Emergency stop button on top of an outdoor robotic mower, pressed by hand in a hurry. Datum: centre of the floor of its well; x left, y rearward, z up.
- Well: 45.5 mm square, corners about 10 mm radius
- Bezel above: 42 mm round opening, underside at z 16; its dish lies at z 25 in the middle and rises 8.5° rearward
- Guide pin on the floor: 13 mm high, 4.9 mm at the tip, 5.4 mm at the root
- Return spring round the pin: 14 mm outside, 12.2 mm inside, 25 mm long as fitted, 4 N
- Stroke 7 mm, ended by two 3.6 mm posts at x ±19, 7 mm high
- Carries a magnet, 6 mm across and 3 mm thick, centre at (9, 20.1, 12), axis along y, south pole rearward; its Hall switch lies behind the well's wall, 4 mm lower than the magnet's centre
- Must not jam when pressed at its rim, nor come out upward
- Withstands 150 N; sun and rain
- 3,000 a year

A button this wide tilts when its rim is pressed, so it needs guidance in two places. Its 41 mm skirt runs in the bezel, and a hollow stem in the middle slides on the pin. The stem's bore tapers from 5.5 mm at its mouth to 4.8 mm, so it clears the drafted pin through the whole stroke.

I mould it in red ASA, which keeps its colour in sunlight, with 2 mm walls. A 45 mm square flange under the skirt keeps it captive below the bezel and stops it turning, which holds the magnet in line with its switch. The skirt's wall stands over the two stop posts, so 150 N passes down as compression instead of bending the flange.

Four ribs round the stem end at z 25 and seat the spring. The top follows the bezel's 8.5° tilt, 7.4 mm above the dish, so it is still just proud when fully pressed. The magnet is glued into a slot, open from below, in a lug under the flange.

CAD program (CadQuery, mm):

```python
"""Stop button, drawn in the mower's frame: the brief's datum, the centre of the well's floor, lies at (0, -13, 257) here."""

from math import radians, tan
import cadquery as cq

DRAFT = 1
STEEP = 0.7
MAGNET_D, MAGNET_T, SWITCH_TRAVEL = 6, 3, 7
BUTTON_Y, BUTTON_R, BUTTON_TOP, BUTTON_TILT = -13, 20.5, 289.5, 8.5
BUTTON_FLANGE, BUTTON_FLANGE_Z, BUTTON_SEAT, WELL_FLOOR = 45, 271, 282, 257
BUTTON_STEM = WELL_FLOOR + SWITCH_TRAVEL + 3
STOP_MAGNET = (9, BUTTON_Y + 20.1, 269)  # its middle, 4 mm above its switch: 4 mm of the stroke reverse the field there


def peg(d, tip, root, draft):
    """A round boss or hole on the button's axis: d across at the tip, wider at the root by the draft."""
    root_r = d / 2 + abs(root - tip) * tan(radians(draft))
    return (
        cq.Workplane("XZ", origin=(0, BUTTON_Y, 0))
        .polyline([(0, tip), (d / 2, tip), (root_r, root), (0, root)])
        .close()
        .revolve(360, (0, 0, 0), (0, 1, 0))
    )


BUTTON_FACE = cq.Plane(cq.Location((0, BUTTON_Y, BUTTON_TOP), (1, 0, 0), BUTTON_TILT))


def above_face(inset):
    """All that lies above the button's tilted face, lowered by the inset."""
    return cq.Workplane(BUTTON_FACE).workplane(offset=-inset).rect(80, 80).extrude(30)


def button_body(inset):
    return (
        peg(2 * (BUTTON_R - inset), 296, BUTTON_FLANGE_Z - inset, STEEP)
        .cut(above_face(inset))
        .faces(">Z")
        .edges()
        .fillet(2.5 - inset)
    )


x, y, z = STOP_MAGNET
foot, r = z - MAGNET_D / 2, MAGNET_D / 2 + 0.1

inside = peg(9, BUTTON_STEM, 295, STEEP)
for width, length in ((20, 1.8), (1.8, 20)):
    inside = inside.union(
        cq.Workplane("XY", origin=(0, BUTTON_Y, 295))
        .workplane(invert=True)
        .rect(width, length)
        .extrude(295 - BUTTON_SEAT, taper=DRAFT)
    )
inside = inside.cut(above_face(1))

flange = (
    cq.Workplane("XY", origin=(0, BUTTON_Y, BUTTON_FLANGE_Z))
    .box(BUTTON_FLANGE, BUTTON_FLANGE, 2, centered=(True, True, False))
    .edges("|Z")
    .fillet(10)
)

# A lug under the flange, with a slot for the magnet
lug = (
    cq.Workplane("XY", origin=(x, y, BUTTON_FLANGE_Z + 1))
    .workplane(invert=True)
    .placeSketch(cq.Sketch().rect(MAGNET_D + 2.4, MAGNET_T + 1.8).vertices().fillet(1))
    .extrude(BUTTON_FLANGE_Z + 1 - foot, taper=STEEP)
)
slot = (
    cq.Workplane("XZ", origin=(0, y + MAGNET_T / 2 + 0.05, 0))
    .moveTo(x - r, foot)
    .lineTo(x + r, foot)
    .lineTo(x + r, z)
    .threePointArc((x, z + r), (x - r, z))
    .close()
    .extrude(MAGNET_T + 0.1)
)

button = (
    button_body(0)
    .union(flange)
    .cut(button_body(2))
    .union(inside)
    .cut(peg(4.8, 287, BUTTON_STEM, DRAFT))
    .union(lug)
    .cut(slot)
)

result = button
```
